Behind each end of a mower's dozer plate, a rib must join the push arm to the strap that holds the plate. Datum: the arm's pivot, x forward, z up, in mm.

- The strap's back runs straight between (162, 134), (177, 62), (217, -28) and (278, -82). It is 4 mm thick and 54 mm wide, and the rib is welded along it near one edge.
- The push arm is 6 mm thick and 40 mm deep. It slopes 11° down from the pivot and ends 190 mm out, short of the strap. The rib lies flat against its side and is welded there.
- The plate's bolts pass through the strap 24 mm from its upper end and 26 mm from its lower end.
- 1,000 N may push straight back on the plate's lower edge, 53 mm beyond the lower bolt, all on one side. The whole blade may then be turned up to 24° further down about the pivot than given here.
- Soil and rain; 800 a year.

The arm stops short of the strap, so the rib has to bridge the gap and stiffen the strap across both folds. A flat 6 mm plate on edge does this. S235 is enough and welds well, and the laser gives the bent outline without a fold.

The front edge follows the strap's three faces. At the arm the rib reaches some 85 mm back and laps the arm's last 35 to 60 mm for the weld.

The push bends the strap most beyond the lower bolt, so the rib runs on past it and tapers to 6 mm at the toe. At the bolt it is still about 21 mm deep. With the blade fully down, the part of the push square to the strap is 915 N. At 53 mm it gives 48 N m there, or about 105 MPa in the rib alone. A push off to one side adds twist, to be tested. Upward, where the load is smaller, it thins to 12 mm.

The model, in FreeCAD:

```python
"""Dozer rib."""

import math
import FreeCAD as App
import Part
from FreeCAD import Vector

LINK_T = 6
DOZER_T = 3
DOZER_TOP = (164, 159)
FACETS = ((97, 12), (96, 24), (107, 48))  # length, lean from upright
STRAP_T = 4
RIB_TOE, RIB_TIP = 76, 6  # the rib backs the strap past the lower bolt: its toe, so far down the last facet, and its depth there


def polar(start, length, angle):
    """The point at that length and angle from start."""
    return (start[0] + length * math.cos(math.radians(angle)), start[1] + length * math.sin(math.radians(angle)))


def corner_edges(points, y=0):
    """Lines and arcs through points (x, z), or (x, z, radius) at a rounded corner."""
    spots, runs = [Vector(p[0], y, p[1]) for p in points], []
    for k, p in enumerate(points):
        here = spots[k]
        if len(p) < 3:
            runs.append((here, None, here))
            continue
        u, v = (spots[k - 1] - here).normalize(), (spots[(k + 1) % len(spots)] - here).normalize()
        half = u.getAngle(v) / 2
        back = p[2] / math.tan(half)
        runs.append((here + u * back, here + (u + v).normalize() * (p[2] / math.sin(half) - p[2]), here + v * back))
    edges = []
    for k, (start, middle, end) in enumerate(runs):
        if middle is not None:
            edges.append(Part.Arc(start, middle, end).toShape())
        onward = runs[(k + 1) % len(runs)][0]
        if (onward - end).Length > 1e-6:
            edges.append(Part.LineSegment(end, onward).toShape())
    return edges


CREASES = [DOZER_TOP]  # the plate's face: top, two folds, lower edge
for facet_length, facet_lean in FACETS:
    CREASES.append(polar(CREASES[-1], facet_length, facet_lean - 90))


def on_facet(facet, down, behind=0):
    """A point of the dozer plate: so far down a facet, and so far behind its face."""
    lean = FACETS[facet][1]
    return polar(polar(CREASES[facet], down, lean - 90), behind, lean + 180)


def behind_crease(k, behind):
    a, b = FACETS[k - 1][1], FACETS[k][1]
    return polar(CREASES[k], behind / math.cos(math.radians((b - a) / 2)), (a + b) / 2 + 180)


def link(points):
    """A flat link in x and z."""
    face = Part.Face(Part.Wire(corner_edges(points, -LINK_T / 2)))
    return face.extrude(Vector(0, LINK_T, 0))


def dozer_back(behind, top, low):
    """Points along the back of the plate, from low on the last facet up to top on the first."""
    return [on_facet(2, low, behind), behind_crease(2, behind), behind_crease(1, behind), on_facet(0, top, behind)]


def make_dozer_rib():
    behind = DOZER_T + STRAP_T
    low, second, first, top = dozer_back(behind, 30, RIB_TOE)
    tip = on_facet(2, RIB_TOE, behind + RIB_TIP)
    return link([low, (*second, 10), (*first, 10), top, on_facet(0, 30, behind + 12), (*on_facet(1, 48, behind + 22), 20), (126, -32, 3), (146, -69, 3), tip])


result = make_dozer_rib()
Part.show(result)
```
